For the right forearm of a toy robot, which ends in a three-fingered claw, please draw the shell on the body's side.

Measure from the elbow axis on the joint plane, with forward toward the claw.

The other shell has 4.1 mm sockets, 1.15 deep, at 20.5 forward, 11 down and at 47 forward on the centre line. Its 2.6 mm screws reach 5.4 mm past the joint. The claw's hub is 23.4 mm across, with a 25.6 × 1.5 mm rim whose back is 60.2 forward; a 3.2 mm notch in the rim faces you. The upper arm's side lies 12.4 mm from the plane, with a 10 mm trunnion ending at 16.4 and a 10 × 1.5 O-ring on it. The arm is 24 mm thick, and the forearm swings from 1° to 61° below square to it. An 18 × 2.2 mm disc covers the trunnion.

The claw carries 10 g, but a child may pull it with 70 N. 100,000 a year; drops from 0.9 m.

The pull governs here, not the 10 g. It passes from the hub's rim into the front wall, so I let that wall overlap the rim by 0.95 mm round a 23.7 mm opening. Half of 70 N on half the circle is 35 / (37 × 1.8) = 0.5 MPa in shear. A rib 0.3 mm behind the rim stops it moving back, and a 2.8 mm key stops it turning.

The shell is moulded ABS, 1.8 mm thick and drawn square to the joint. Two 4.8 mm posts rise to that plane. Their 3.9 mm spigots locate the other shell, and the screws bite in their bores.

The trunnion turns in a 10.3 mm hole. Its boss begins 13.6 mm from the plane and squeezes the O-ring into 1.2 mm, so the forearm stays where it is put. The ends of the wedge-shaped elbow gap limit the swing.

Panel lines are 0.4 mm deep.

The part in build123d (millimetres):

```python
"""Forearm inner."""

import math
from bisect import bisect_left
from functools import cache
from itertools import accumulate
from build123d import *

WALL = 1.8
LEAN = math.tan(math.radians(2))  # draft of the shells' sides
RIB_DRAFT = 0.6
SHUT_OFF = 3  # lean of an opening's edges along the pull, where cavity and core shut on each other
LINE_W, LINE_DEEP = 0.8, 0.4  # panel lines
CLAW_DROOP = 16
X, Y, Z = Vector(1, 0, 0), Vector(0, 1, 0), Vector(0, 0, 1)
CUT = Mode.SUBTRACT


def polar(r, angle):
    return r * math.cos(math.radians(angle)), r * math.sin(math.radians(angle))


def normals(points):
    """The inward normal of each side of an outline."""
    sides = sides_of(points)
    way = math.copysign(1, sum(a[0] * b[1] - a[1] * b[0] for a, b in sides))
    return [Vector(a[1] - b[1], b[0] - a[0]).normalized() * way for a, b in sides]


def inset(points, by):
    """An outline (u, v, corner) with each side moved inward, by one amount or by its own."""
    inward, out = normals(points), []
    by = by if isinstance(by, list) else [by] * len(points)
    for k, p in enumerate(points):
        m, n, a, b = inward[k - 1], inward[k], by[k - 1], by[k]
        det = m.X * n.Y - m.Y * n.X
        move = Vector(a * n.Y - b * m.Y, b * m.X - a * n.X) / det
        hollow = (Vector(*points[k - 1][:2]) - Vector(*p[:2])).dot(n) < 0
        r = p[2] if len(p) > 2 else 0
        out.append((p[0] + move.X, p[1] + move.Y, r and max(r + min(a, b) * (1 if hollow else -1), 0.5)))
    return out


def outline(points, place, arcs=True):
    """A closed wire through (u, v, corner). The corner is an arc of that radius, or a blend that reaches so far along each side."""
    spots, size = [place(*p[:2]) for p in points], [p[2] if len(p) > 2 else 0 for p in points]
    bends, edges = [], []
    for k, c in enumerate(spots):
        near = [(spots[j] - c, 0.47 if size[j] else 0.9) for j in (k - 1, (k + 1) % len(spots))]
        angle = math.radians(near[0][0].get_angle(near[1][0]))
        if arcs:
            reach = min(size[k] / math.tan(angle / 2), *(d.length * share for d, share in near))
            a, b = (c + d.normalized() * reach for d, _ in near)
            crown = c + ((a + b) / 2 - c) / (1 + math.sin(angle / 2))
            bends.append((a, b, size[k] and Edge.make_three_point_arc(a, crown, b)))
        else:
            a, b = (c + d.normalized() * min(size[k], d.length * share) for d, share in near)
            bends.append((a, b, size[k] and Edge.make_bezier(a, a + (c - a) * 0.57, b + (c - b) * 0.57, b)))
    for (_, b, bend), (a, _, _) in zip(bends, [*bends[1:], bends[0]]):
        edges += [bend, Edge.make_line(b, a)] if bend else [Edge.make_line(b, a)]
    return Wire(edges)


def frame(axis):
    """Directions of u and v in the plane across an axis: (y, z), (x, z) or (x, y)."""
    return (Y, Z) if axis.X else (X, Z) if axis.Y else (X, Y)


def prism(axis, points, start, end, draft=0, edge=0):
    """An outline drawn along X, Y or Z from start to end, tapering by the draft, with a round edge at the end."""
    (u, v), way = frame(axis), axis * math.copysign(1, end - start)
    near = outline(points, lambda a, b: u * a + v * b + axis * start)
    if draft:
        far = inset(points, abs(end - start) * math.tan(math.radians(draft)))
        solid = Solid.make_loft([near, outline(far, lambda a, b: u * a + v * b + axis * end)], ruled=True)
    else:
        solid = Solid.extrude(Face(near), axis * (end - start))
    return solid.fillet(edge, solid.faces().sort_by(Axis((0, 0, 0), way))[-1].edges()) if edge else solid


def rect(u0, u1, v0, v1, r=0):
    return [(u0, v0, r), (u1, v0, r), (u1, v1, r), (u0, v1, r)]


def rib(axis, u0, u1, v0, v1, tip, root):
    """A rib of that section at its tip, which thickens toward its root."""
    return prism(axis, rect(u0, u1, v0, v1), tip, root, -RIB_DRAFT)


def block(x0, x1, y0, y1, z0, z1):
    (x0, x1), (y0, y1), (z0, z1) = sorted((x0, x1)), sorted((y0, y1)), sorted((z0, z1))
    return Solid.make_box(x1 - x0, y1 - y0, z1 - z0, Plane((x0, y0, z0)))


def turned(axis, at, profile):
    """A body of revolution about the line along X, Y or Z through at; the profile is (radius, place along the axis, corner)."""
    u, v = frame(axis)
    centre, side = u * at[0] + v * at[1], (u * 0.6 + v * 0.8)
    face = Face(outline(profile, lambda r, h: centre + side * r + axis * h))
    return Solid.revolve(face, 360, Axis(centre, axis))


def rod(axis, at, d, start, end, draft=0):
    """A round bar or hole along X, Y or Z: d across at its start, growing by the draft."""
    grow = abs(end - start) * math.tan(math.radians(draft))
    return turned(axis, at, [(0, start), (d / 2, start), (d / 2 + grow, end), (0, end)])


def flowing(rows, steps=160):
    """Closely spaced rows of numbers on curves that pass through the given rows and never overshoot them."""
    gaps = [math.hypot(b[0] - a[0], max(abs(q - p) for k, (p, q) in enumerate(zip(a, b)) if k % 3)) for a, b in zip(rows, rows[1:])]
    rates = [[(q - p) / h for p, q in zip(a, b)] for a, b, h in zip(rows, rows[1:], gaps)]
    slopes = [rates[0], *([2 * p * q / (p + q) if p * q > 0 else 0 for p, q in zip(a, b)] for a, b in zip(rates, rates[1:])), rates[-1]]
    out = []
    for i in range(steps + 1):
        s, k = i * sum(gaps) / steps, 0
        while k < len(gaps) - 1 and s > gaps[k]:
            s, k = s - gaps[k], k + 1
        t, h = s / gaps[k], gaps[k]
        out.append([(1 + 2 * t) * (1 - t) ** 2 * a + t * (1 - t) ** 2 * h * p + t * t * (3 - 2 * t) * b + t * t * (t - 1) * h * q
                    for a, b, p, q in zip(rows[k], rows[k + 1], slopes[k], slopes[k + 1])])
    return out


def sides_of(points):
    return list(zip(points, [*points[1:], points[0]]))


def eroded(fine, wall, shut, half):
    """The rows that lie a wall's thickness inside closely spaced rows, as far as there is room."""
    middles = [[((a[0] + b[0]) / 2, (a[1] + b[1]) / 2) for a, b in sides_of(points)] for _, points in fine]
    pick, sign, out = max if wall > 0 else min, math.copysign(1, wall), []
    for (at, points), own in zip(fine, middles):
        if fine[0][0] + wall * shut[0] - 1e-6 <= at <= fine[-1][0] - wall * shut[1] + 1e-6:
            near = [(sign * math.sqrt(wall ** 2 - (a - at) ** 2), m) for (a, _), m in zip(fine, middles) if abs(a - at) < abs(wall)]
            inward = [tuple(n) for n in normals(points)]
            by = [pick(depth + (m[e][0] - own[e][0]) * n[0] + (m[e][1] - own[e][1]) * n[1] for depth, m in near) for e, n in enumerate(inward)]
            inner = inset(points, [*by[:-1], -1] if half else by)
            if wall < 0 or all((b[0] - a[0]) * (q[0] - p[0]) + (b[1] - a[1]) * (q[1] - p[1]) > 0.45 * math.dist(p[:2], q[:2]) ** 2 for (a, b), (p, q) in zip(sides_of(inner), sides_of(points))):
                out.append((at, inner))
    if not shut[0] or wall < 0:
        out[0] = (out[0][0] - (abs(wall) if shut[0] else 1), out[0][1])
    if not shut[1] or wall < 0:
        out[-1] = (out[-1][0] + (abs(wall) if shut[1] else 1), out[-1][1])
    return out


def skin(rows, u, v, h, wall=0, shut=(True, True), half=True, tilt=1.2, count=16):
    """A smooth solid along h through rows (place, outline in u and v); with a wall, the room inside it, which runs past an open end.
    A half stands on its parting plane v = 0, and its end faces lean by the tilt; its room reaches 1 past that plane."""
    fine = [(r[0], list(zip(r[1::3], r[2::3], r[3::3]))) for r in flowing([[at, *(n for p in points for n in p)] for at, points in rows])]
    fine = eroded(fine, wall, shut, half) if wall else fine
    run = [0, *accumulate(math.hypot(b - a, max(math.dist(p[:2], q[:2]) for p, q in zip(ps, qs))) for (a, ps), (b, qs) in zip(fine, fine[1:]))]
    count, wires = 2 if len(rows) == 2 else count, []
    for k in range(count):
        share = (1 - math.cos(math.pi * k / (count - 1))) / 2  # sections crowd toward the ends, which keeps the loft fair
        j = max(bisect_left(run, run[-1] * share - 1e-6), 1)
        t, (a, ps), (b, qs) = (run[-1] * share - run[j - 1]) / (run[j] - run[j - 1]), fine[j - 1], fine[j]
        points = [[m + t * (n - m) for m, n in zip(p, q)] for p, q in zip(ps, qs)]
        slope = half * math.tan(math.radians(tilt)) * (1 - 2 * share)
        wires.append(outline(points, lambda across, deep: u * across + v * deep + h * (a + t * (b - a) + slope * deep), arcs=False))
    return Solid.make_loft(wires, ruled=count == 2)


def arch(u0, u1, high, r0, r1=None):
    """Half a section: from u0 to u1 on the parting plane, so high, with its two corners blended."""
    return [(u1, 0, 0), (u1 - LEAN * high, high, r1 or r0), (u0 + LEAN * high, high, r0), (u0, 0, 0)]


def stroke(points, width=LINE_W):
    """The outline of a line of that width through (u, v, corner)."""
    spots, sides = [Vector(*p[:2]) for p in points], ([], [])
    for k, c in enumerate(spots):
        ways = [(b - a).normalized() for a, b in zip(spots[max(k - 1, 0):k + 1], spots[max(k, 1):k + 2])] if k else [(spots[1] - c).normalized()]
        across = Z.cross(ways[0] + ways[-1]).normalized()
        across *= width / 2 / across.dot(Z.cross(ways[0]))
        for side, spot in zip(sides, (c + across, c - across)):
            side.append((spot.X, spot.Y, points[k][2] if len(points[k]) > 2 else 0))
    return sides[0] + sides[1][::-1]


def union(*solids):
    return solids[0].fuse(*solids[1:])


def panel_lines(axis, start, end, below, *lines):
    """Cutters for panel lines: each line drawn along the mould's pull, down to the surface below the skin."""
    return [prism(axis, stroke(line), start, end) - below for line in lines]


POST_D, SPIGOT_D, SPIGOT_L, WELL_D, WELL_FLOOR, WELL_WALL = 4.8, 3.9, 1, 5.4, 2.6, 1.3
PILOT = 2.1
FAR = 55  # reaches through any half shell


def bosses(axis, side, places, wells, base=0):
    d = WELL_D + 2 * WELL_WALL if wells else POST_D
    return [rod(axis, at, d, base - side * 2, base + side * FAR, RIB_DRAFT) for at in places]


def headroom(room, axis, side, at, base=0):
    """How far the room inside a shell reaches from the parting plane at that place."""
    u, v = frame(axis)
    return max(side * (p.dot(axis) - base) for p, _ in room.find_intersection_points(Axis(u * at[0] + v * at[1], axis)))


def screw_holes(room, axis, side, places, wells, base=0):
    """Adds spigots and pilot holes, or the wells' bores, to the piece that is being built."""
    if wells:
        steps = [(0, -2), (SPIGOT_D / 2 + 0.1, -2), (SPIGOT_D / 2 + 0.1, SPIGOT_L + 0.15), (1.45, SPIGOT_L + 0.15), (1.45, WELL_FLOOR), (WELL_D / 2, WELL_FLOOR), (WELL_D / 2 + 0.6, FAR), (0, FAR)]
        add([turned(axis, at, [(r, base + side * h) for r, h in steps]) for at in places], mode=CUT)
    else:
        add([rod(axis, at, SPIGOT_D, base + side * 0.5, base - side * SPIGOT_L, -2) for at in places])
        add([rod(axis, at, PILOT + 0.1, base - side * 2, base + side * min(headroom(room, axis, side, at, base) - 0.3, 22), -RIB_DRAFT) for at in places], mode=CUT)


ARM_HALF = 12
CHEEK = [(-27, -17, 3), (-20, -23, 3), (3, -19, 3), (15, -8, 9), (15, 7, 9), (5, 21, 3), (-27, 14, 3)]
CHEEK_LINES = [[(-23.5, -12), (-12, -14.2), (3, -14.8)], [(-20.5, -12.8), (-19.5, -20.5)]]  # the plate under the elbow
CHEEK_X, CAP_SEAT_X, CAP_SEAT_D = 16.5, 19, 25
FOREARM = [(-64, 14.5, 14.5), (-60, 16, 16), (-48, 19, 19.5), (-34, 20, 20.5), (-22, 17.5, 19), (-18, 15, 17)]  # y, half width, half height
CREST = [(-59, 8, 0), (-19, 8, 0), (-33, 28, 1.5), (-48, 25, 20), (-59, 18.5, 3)]


def elbow_form(side, wall):
    start = -side * bool(wall)
    cheek = prism(X, inset(CHEEK, wall), start, side * (CHEEK_X - wall), 1.5, 0 if wall else 1.2)
    seat = turned(X, (0, 0), [(0, side * 15), (CAP_SEAT_D / 2 + 0.5, side * 15), (CAP_SEAT_D / 2, side * CAP_SEAT_X, 1), (0, side * CAP_SEAT_X)])
    return [cheek] if wall else [cheek, seat]


@cache
def forearm_form(side, wall=0):
    body = skin([(y, arch(-high, high, wide, 17)) for y, wide, high in FOREARM], Z, X * side, Y, wall)
    crest = prism(X, inset(CREST, wall), -side * bool(wall), side * (7 - wall), 4)
    return union(body, crest, *elbow_form(side, wall))


TRUNNION_D = 10
FRICTION_X = 13.6
ELBOW_UP, ELBOW_DOWN = 15, 45
FOREARM_SCREWS = [(-20.5, -11), (-47, 0)]
CAP_D = 18
ELBOW_GAP_X, ELBOW_STOP_X = 13.3, 5
HUB_R = 11.7
HUB_Y = -61.7


def elbow_opening(droop, side):
    """The gap in which the upper arm swings. Its ends are the elbow's stops: they flare toward the parting plane, and meet the arm at the edges of its flat."""
    (z0, y0), (z1, y1) = polar(1, droop - ELBOW_UP), polar(1, droop + ELBOW_DOWN)
    front, back = (-z0 * ARM_HALF, y0 * ARM_HALF), (z1 * ARM_HALF, -y1 * ARM_HALF)
    shape = [(0, -1), back, (back[0] + 40 * y1, back[1] + 40 * z1), (front[0] + 40 * y0, front[1] + 40 * z0), front]
    return prism(X, inset(shape, (ELBOW_GAP_X - ELBOW_STOP_X) * math.tan(math.radians(SHUT_OFF))), side * ELBOW_GAP_X, -side, -SHUT_OFF)


def forearm_half(form, side, places, droop, ribs):
    room = form(side, WALL)
    add(form(side))
    add(room.cut(*bosses(X, side, places, side < 0), rod(X, (0, 0), 15, side * FRICTION_X, side * 20), *ribs), mode=CUT)
    screw_holes(room, X, side, places, side < 0)
    add([elbow_opening(droop, side), rod(X, (0, 0), TRUNNION_D + 0.3, 0, side * 25), rod(X, (0, 0), CAP_D + 0.1, side * (CAP_SEAT_X - 2), side * 25)], mode=CUT)
    for line in CHEEK_LINES:
        add(prism(X, stroke(line), side * (CHEEK_X - LINE_DEEP), side * (CHEEK_X + 0.2)), mode=CUT)


def keeper(side, y, bore):
    """A rib behind a trapped rim, and a key at the side of it."""
    return [rib(X, y + 0.3, y + 1.6, -30, 30, -side * 2, side * 25) - rod(Y, (0, 0), 2 * bore, y - 1, y + 3), block(side * (bore + 0.7), side * 30, y - 3, y + 0.5, -1.4, 1.4)]


side = 1

with BuildPart() as arm:
    forearm_half(forearm_form, side, FOREARM_SCREWS, CLAW_DROOP, keeper(side, HUB_Y + 1.5, HUB_R - 1.2))
    add(rod(Y, (0, 0), 2 * HUB_R + 0.3, -66, HUB_Y + 0.5), mode=CUT)
    body = skin([(y, arch(-high, high, wide, 17)) for y, wide, high in FOREARM], Z, X * side, Y, LINE_DEEP)
    add(panel_lines(X, side * 8, side * 25, body, [(-55, -13), (-55, 13)], [(-52, -11), (-31, -12.5, 5), (-30, 9, 5), (-52, 8)]), mode=CUT)

result = arm.part
```
